- Stops nine 8 mm balls from dropping out of their cage while a rod brake is put together. Once the brake's cone is over them, it has no load.
- Ball centres lie on a 16.7 mm radius.
- The cage has a groove round its outside, 1 mm wide, with a floor 38.2 mm across. Its middle is 3.4 mm ahead of the balls' plane.
- Beside the groove the cage is up to 41 mm across; its narrow end is 39 mm.
- The cone's wall passes at a 21.1 mm radius and must not be touched.
- Fitted by hand, after the balls; greased inside the brake. 3,000 a year.

A wire ring across the windows is enough to hold 2 g balls. With 0.8 mm wire on a 19.53 mm radius, the ring lies on the front shoulder of every ball, outside its centre, so no ball can roll out. Its outer edge is at 19.9 mm, which leaves about 1 mm to the cone.

It has to get over the cage, so it is left open: 345 degrees of arc, with a gap of about 5 mm. Turn the gap midway between two balls: over a ball, the play in groove and window could let it slip out. From the narrow end its bore of 38.3 mm must spread by some 3.1 mm to pass over the balls, which stand 41.4 mm across, before it drops into the groove. That bends the wire by about 0.15% on average, so it springs back.

Coiled 301 stainless wire needs no plating, which could flake into the ball tracks. The ring is flat and has no ears or hooks that could catch the cone.

The part in FreeCAD (millimetres):

```python
"""Small ball clip. The wire's centre lies on z = 0, which is 3.4 ahead of the balls' plane."""

import math
import FreeCAD as App
import Part
from FreeCAD import Vector

CONE = 6
TRACK_D = 25.4
LARGE_BALL = 9
SMALL_BALL = 8
LARGE_ROW_AT = 50.2
SMALL_ROW_AT = LARGE_ROW_AT + (LARGE_BALL - SMALL_BALL) / 2 * (1 + 1 / math.cos(math.radians(CONE))) / math.tan(math.radians(CONE))
ROWS = ((LARGE_BALL, LARGE_ROW_AT), (SMALL_BALL, SMALL_ROW_AT))
CLIP_WIRE, CLIP_LEAN, CLIP_ARC = 0.8, 50, 345


def clip_place(ball, row_at):
    """Radius and station of the wire clip that lies on the front of a row of balls."""
    reach = (ball + CLIP_WIRE) / 2
    return (TRACK_D + ball) / 2 + reach * math.cos(math.radians(CLIP_LEAN)), row_at - reach * math.sin(math.radians(CLIP_LEAN))


row = ROWS[1]

clip = Part.makeTorus(clip_place(*row)[0], CLIP_WIRE / 2, Vector(0, 0, 0), Vector(0, 0, 1), 0, 360, CLIP_ARC)

result = clip
Part.show(result)
```
